A robot's turret needs a part that hangs down and meets a polyurethane buffer on the base at each end of its turn. From the deck's underside, a socket goes up 74 mm, 40.15 mm wide along the direction of turning and open from 213 to 278 mm from the turning axis, its side walls straight from 232 to 270 mm between rounded ends, with an M12 thread 22 mm deep in its floor, 252 mm from the axis; the buffers, 40 mm across, are centred 84 mm below the deck at 264 mm from the axis, and the part must stay between 226 and 300 mm from the axis and within 105 mm below the deck, as the buffers' iron foot, 108 mm below it, stands out beyond their faces. It has to bear the drive's peak torque of 7,840 N m again and again, and once, in a runaway, take up 4.2 kJ without loading the socket beyond 6,000 N m, after which it may be scrap; 300 a year.

The drive's peak is 7,840 / 0.264 = 29.7 kN on the buffer, and 84 mm higher, at the socket's mouth, 2,500 N m. The shank there is 40 mm deep in the direction of the push and 28 mm wide, which gives 338 MPa with the screw's hole taken off. S355 of this thickness yields at 345, only 7 more, so normal stops just leave no mark.

In a runaway the same steel should yield, but tamely. A shank 36 mm wide would be too strong for that. Its plastic modulus would be 36 × 40² / 4, less 410 for the hole, or 13,990 mm³. It would give way at 4,800 N m, and as the steel hardens toward its tensile strength of 470 to 630 MPa, the moment would climb to between 6,600 and 8,800 N m, up to 47% too much for the socket.

At 28 mm the modulus is 10,790 mm³. Drawing hardens the bar, so it is bought normalised afterwards, with a tensile strength of 550 MPa at most. The finger then gives way at 3,700 N m, and by this sum the socket gets 10,790 × 550 = 5,900 N m. At 4,800 N m on the mean, bending over by about 50° takes up 4,800 × 0.87 = 4.2 kJ. The screw has no more to do than hold the finger up, so it must be tightened to just 10 N m, with thread locker. Its 4 kN then add 4 MPa to the pressed side, where the 72 kN of a fully tightened screw of class 12.9 would add 74 and make the shank yield. In so sharp a bend the outer fibres harden beyond the tensile strength, and may crack, so the 5,900 N m are not sure. The first finger is to be bent over by 50° in a press to prove the moment. Should it crack or pass 6,000 N m, a thinner shank is no cure, as normal stops would bend it, and the lead engineer must choose between a stronger socket and another kind of stop. A harder steel would pass more moment into the socket.

Stops at both ends of the turn bend the finger to and fro. With a tensile strength of 470 MPa the steel endures about half of that, 235 MPa either way, so at 338 MPa the shank doesn't bear normal stops for ever, nor would one 36 mm wide, at 262. A thousand times it bears about 0.9 × 470 = 423 MPa, so the finger must be renewed after 1,000 stops at peak torque.

At the foot a toe widens the shank to 60 mm over a height of 40 mm, so most of the 40 mm buffer meets metal. It reaches out to 298 mm from the turning axis, and its corners to 299, so that the shank's inner side can stay as the bar has it. The inner lower edge is rounded to 20 mm.

The piece is sawn from 60 × 40 mm drawn flat bar, so its width fits the socket without machining, once the scale from normalising is blasted off. Heel and step are milled. One M12 screw goes up through it, its head sunk 40 mm.

The part in build123d (millimetres):

```python
"""Stop finger, as it hangs: z = 0 is its lower end, and the deck's underside is at z = 98.
x points away from the turning axis (J1), and x = 0 is the screw's axis, 252 mm from it.
RING_TOP, J1_FACE, DECK_Z and FINGER_END are heights above the floor."""

import math
from typing import NamedTuple
from build123d import *

STOCK = 3
PITCH = {3: 0.5, 4: 0.7, 5: 0.8, 6: 1, 8: 1.25, 10: 1.5, 12: 1.75, 16: 2, 20: 2.5}
TAP_DRILL = {3: 2.5, 4: 3.3, 5: 4.2, 6: 5, 8: 6.8, 10: 8.5, 12: 10.2, 16: 14, 20: 17.5}
CLEARANCE = {3: 3.4, 4: 4.5, 5: 5.5, 6: 6.6, 8: 9, 10: 11, 12: 13.5, 16: 17.5}
COUNTERBORE = {5: 10, 6: 11, 8: 15, 10: 18, 12: 20, 16: 26}
DRILL_POINT = 140


def top(z, x=0, y=0):
    return Plane((x, y, z), (1, 0, 0), (0, 0, 1))


def under(z, x=0, y=0):
    return Plane((x, y, z), (1, 0, 0), (0, 0, -1))


def front(x, y=0, z=0):
    return Plane((x, y, z), (0, 1, 0), (1, 0, 0))


def polar(r, angle, centre=(0, 0)):
    return centre[0] + r * math.cos(math.radians(angle)), centre[1] + r * math.sin(math.radians(angle))


def circle_of(pcd, count, start=0):
    return [polar(pcd / 2, start + 360 * k / count) for k in range(count)]


def disc(plane, d, bore=0):
    with BuildSketch(plane) as s:
        Circle(d / 2)
        if bore:
            Circle(bore / 2, mode=Mode.SUBTRACT)
    return s.sketch


def pad(plane, w, h, r=0):
    with BuildSketch(plane) as s:
        RectangleRounded(w, h, r) if r else Rectangle(w, h)
    return s.sketch


def outline(plane, points):
    """A polygon; a third number rounds that corner."""
    flat = [p[:2] for p in points]
    area = sum(a[0] * b[1] - a[1] * b[0] for a, b in zip(flat, flat[1:] + flat[:1]))
    with BuildSketch(plane) as s:
        Polygon(*(flat if area > 0 else flat[::-1]), align=None)
        for p in points:
            if len(p) == 3:
                fillet(s.vertices().sort_by_distance((p[0], p[1], 0))[0], p[2])
    return s.sketch


def half_section(points):
    """(radius, z) corners of a piece that is revolved about Z."""
    return outline(Plane.XZ, points)


class Flat(NamedTuple):
    """A rectangular face or pocket with round corners."""
    plane: Plane
    w: float
    h: float
    r: float
    over: float = STOCK + 1
    band: float = 0  # how far in from the rim there is metal, if not all the way

    def cutters(self):
        return [Solid.extrude(pad(self.plane, self.w, self.h, self.r).face(), self.plane.z_dir * self.over)]


class Holes(NamedTuple):
    """kind: tapped, clear (for a screw of that size), drilled or reamed. sink: depth of the counterbore. over: metal that may stand above the plane."""
    plane: Plane
    points: list
    kind: str
    size: float
    depth: float
    sink: float = 0
    over: float = 0
    pitch: float = 0
    spare: float = 0  # how much deeper than the reamer the drill goes

    @property
    def lead(self):
        return self.pitch or PITCH[self.size]

    @property
    def drill(self):
        if self.kind == "tapped":
            return self.size - self.pitch if self.pitch else TAP_DRILL[self.size]
        return CLEARANCE[self.size] if self.kind == "clear" else self.size - 0.2 * (self.kind == "reamed")

    @property
    def drill_depth(self):
        return self.depth + (2 * self.lead if self.kind == "tapped" else self.spare)

    @property
    def point(self):
        return self.drill / 2 / math.tan(math.radians(DRILL_POINT / 2))

    def cutters(self):
        r = self.drill / 2
        side = [(0, -self.drill_depth - self.point), (r, -self.drill_depth)]
        if self.drill_depth > self.depth:
            side += [(r, -self.depth)]
        if self.kind in ("tapped", "reamed"):
            side += [(self.size / 2, -self.depth)]
        if self.sink:
            side += [(side[-1][0], -self.sink), (COUNTERBORE[self.size] / 2, -self.sink)]
        return turned_cutters(self.plane, self.points, [*side, (side[-1][0], self.over), (0, self.over)])

    def seats(self):
        """Where the screws' heads bear."""
        return [self.plane.location * Pos(u, v, -self.sink) for u, v in self.points]

    def threads(self):
        at = self.plane.from_local_coords
        return [{"male": False, "d": self.size, "pitch": self.lead, "from": tuple(at((u, v, 0))), "to": tuple(at((u, v, -self.depth)))} for u, v in self.points]


class Corner(NamedTuple):
    """An outside corner that is rounded about the plane's origin; it lies toward the plane's -x and -y."""
    plane: Plane
    r: float
    depth: float

    def cutters(self):
        plan = outline(self.plane, [(0, 0), (-self.r - 1, 0), (-self.r - 1, -self.r - 1), (0, -self.r - 1)]) - disc(self.plane, 2 * self.r)
        return [Solid.extrude(plan.face(), self.plane.z_dir * -self.depth)]


def turned_cutters(plane, points, side):
    tool = Solid.revolve(half_section(side).face(), 360, Axis.Z)
    return [plane.location * Pos(u, v) * tool for u, v in points]


def cutters(features):
    return [c for f in features for c in f.cutters()]


class Reducer(NamedTuple):
    """Cycloidal reducer. Its output face lies on z = 0 and looks to +z; depths run back from there."""
    out_d: float
    body_d: float
    flange_d: float
    nose: float  # depth of the case's front
    flange_at: float
    flange_t: float
    length: float
    bore: float
    case_points: list
    case_screw: int
    case_sink: float
    ratio: float

    @property
    def back(self):
        return self.flange_at + self.flange_t


RV1 = Reducer(350, 383, 440, 6, 6, 45, 116, 112, circle_of(412, 18, 10), 12, 13, 35.6)
STOP_W = 40
RING_TOP = 250
J1_FACE = RING_TOP + RV1.back  # the J1 carrier's face
DECK_Z = J1_FACE - 3
FINGER_X, FINGER_T, FINGER_TANG, FINGER_END, FINGER_TOE, FINGER_TOE_H = 252, 28, 74, 200, 298, 40  # the J1 stop: its middle, thickness, depth in the turret, and lower end. A thicker one would overload its socket in a runaway
FINGER_L = DECK_Z + FINGER_TANG - FINGER_END
FINGER_BOLT = Holes(under(0), [(0, 0)], "clear", 12, FINGER_L + 1, sink=40)
FINGER_W = FINGER_TOE - FINGER_X + FINGER_T / 2
HEEL_R = 20
FINGER_HEEL = [Corner(Plane((HEEL_R - FINGER_T / 2, s * STOP_W / 2, HEEL_R), along, (0, s, 0)), HEEL_R, STOP_W / 2 + 1) for s, along in ((-1, (1, 0, 0)), (1, (0, 0, 1)))]  # half from each side
FINGER_STEP = Flat(front(FINGER_T / 2, 0, FINGER_TOE_H + FINGER_L / 2), STOP_W + 30, FINGER_L, 10, over=FINGER_W - FINGER_T)


def finger_blank():
    with BuildPart() as blank:
        extrude(pad(top(0, (FINGER_W - FINGER_T) / 2), FINGER_W, STOP_W), FINGER_L)
    return blank.part


with BuildPart() as finger:
    add(finger_blank())
    add(cutters([*FINGER_HEEL, FINGER_STEP, FINGER_BOLT]), mode=Mode.SUBTRACT)

result = finger.part
```
